Between the drive nut and the hollow stem of a vacuum gate valve sits a ring that also closes the moving end of a bellows, with vacuum inside the bellows and room air outside. Taking the ring's bellows end as zero, the bellows' last diaphragm (33 mm outside, 19 mm inside, 0.1 mm thick) and the shoulder of the 16 mm stem both meet it there, the stem's 14.95 mm spigot reaches in to 5 mm, and the nut sits at 10 mm with a 14.95 mm boss reaching 4.5 mm back and three M3 screws on a 28 mm circle reaching 5 mm back. The nut guides the group over 50 mm in a 38 mm tube and pushes the stem with up to 500 N; joints must be helium-tight and bear a 150 °C bake, and 400 rings are made a year.

The ring has to join a 0.1 mm diaphragm and a much thicker stem without a leak, so it is turned from 304L, which welds well to both.

- **Bellows lip:** 33 mm across and only 0.5 mm thick, with a 30 mm neck behind it. A thick edge would draw the heat away and the thin diaphragm would burn before the ring melted.
- **Bore:** 15 mm right through. It centres stem and nut on each other, and their spigots fill 5 + 4.5 = 9.5 mm of the 10 mm length, so they never touch.
- **Push:** it passes to the stem's shoulder at 500 N / 24 mm² = 21 MPa.
- **Body:** 37 mm across, so it stays 0.5 mm clear of the tube and leaves the guiding to the nut.
- **Screw holes:** blind, with 5.8 mm of thread and drilled to 7.3 mm. That leaves 2.7 mm of metal before the vacuum.

CAD program (OpenSCAD, mm):

```openscad
// Moving ring.

$fn = 96;

EDGE = 0.4;
PITCH = 0.5;  // ISO metric coarse, M3
BELLOWS_OD = 33;
// thin lips to which the bellows is edge-welded
LIP_H = 2;
LIP_T = 0.5;
LIP_ROOT = 30;
RING_D = 37;
RING_H = 10;
RING_BORE = 15;
SMALL_SCREW = 3;
NUT_CIRCLE = 28;
RING_TAP_DEPTH = 5.8;
eps = 0.01;

module ring_of(diameter, count, start = 0) {
    for (i = [0 : count - 1])
        rotate([0, 0, start + 360 * i / count])
            translate([diameter / 2, 0, 0])
                children();
}

// A blind tapped hole down from z = 0, drilled three pitches deeper than its thread.
module tapped(size, pitch, depth) {
    run_out = 3 * pitch;
    translate([0, 0, -depth])
        cylinder(d = size, h = depth + eps);
    translate([0, 0, -depth - run_out])
        cylinder(d = size - pitch, h = depth + run_out);
}

module ring_blank() {
    rotate_extrude()
        polygon([
            [RING_BORE / 2, 0],
            [BELLOWS_OD / 2, 0],
            [BELLOWS_OD / 2, LIP_T],
            [LIP_ROOT / 2, LIP_T],
            [LIP_ROOT / 2, LIP_H],
            [RING_D / 2, LIP_H],
            [RING_D / 2, RING_H - EDGE],
            [RING_D / 2 - EDGE, RING_H],
            [RING_BORE / 2, RING_H]
        ]);
}

difference() {
    ring_blank();
    translate([0, 0, RING_H])
        ring_of(NUT_CIRCLE, 3, 60)
            tapped(SMALL_SCREW, PITCH, RING_TAP_DEPTH);
}
```
